A tyre changer's column, a 120 mm square steel tube, tilts back 26 degrees about two short pivot pins, one on each side. This part carries a pin on the column's side. The pivot axis lies 5 mm in front of the column's back face and 43 mm above its foot. Each pin has a 20 mm spigot, 3.5 mm long, that bears over 3 mm, and is held by an M10 bolt on the axis. A fixed cheek stands 17 mm from the column's side, and on the left a friction washer, 2 mm thick and 56 mm across, lies between. Work on the tool puts up to 10 kN across a pin, and the brake's springs pull along the left one with 7 kN. Both pins must be in line. There are two per machine, so 1,200 a year.

Between column and cheek there are 17 mm, of which the washer takes 2. A 15 mm plate of S235 fills the rest, laser cut and welded flat on the column's side.

The spigot sits in a 20 mm counterbore 4 mm deep, so the cross load doesn't fall on the bolt: 10 kN over 20 x 3 mm is 167 MPa, which S235 carries. Behind it 11 mm of M10 thread remain, just over one diameter, for the bolt that holds the springs' 7 kN.

Round the axis the plate has a radius of 28 mm, which backs the friction washer right to its edge. From there it runs 66 mm forwards at the same 56 mm height, to give long welds on the tube. A jig holds both ears by their counterbores during welding, and that puts the two pins in line. The powder coat comes after welding. The spigot has only 0.05 mm of play in its counterbore, and a coat of 0.06 mm on the wall would take 0.12 mm, so a plug keeps thread and counterbore bare. The plug's rim also covers the face round them, 25 mm across for the pin's shoulder, and 56 mm on the left ear for the friction washer.

The model, in CadQuery:

```python
"""Ear."""

import cadquery as cq

PILOT_D, PILOT_DEPTH = 20, 4  # each trunnion is let into its ear
EAR_T, EAR_R, EAR_L = 15, 28, 66


def make_ear():
    ear = (
        cq.Workplane("YZ")
        .circle(EAR_R)
        .extrude(EAR_T / 2, both=True)
        .union(
            cq.Workplane("YZ")
            .center(-EAR_L / 2, 0)
            .rect(EAR_L, 2 * EAR_R)
            .extrude(EAR_T / 2, both=True)
        )
    )
    bore = cq.Workplane("YZ").circle(10 / 2).extrude(EAR_T, both=True)  # M10
    pilot = (
        cq.Workplane("YZ", origin=(EAR_T / 2, 0, 0))
        .circle(PILOT_D / 2)
        .extrude(-PILOT_DEPTH)
    )
    return ear.cut(bore).cut(pilot)


result = make_ear()
```
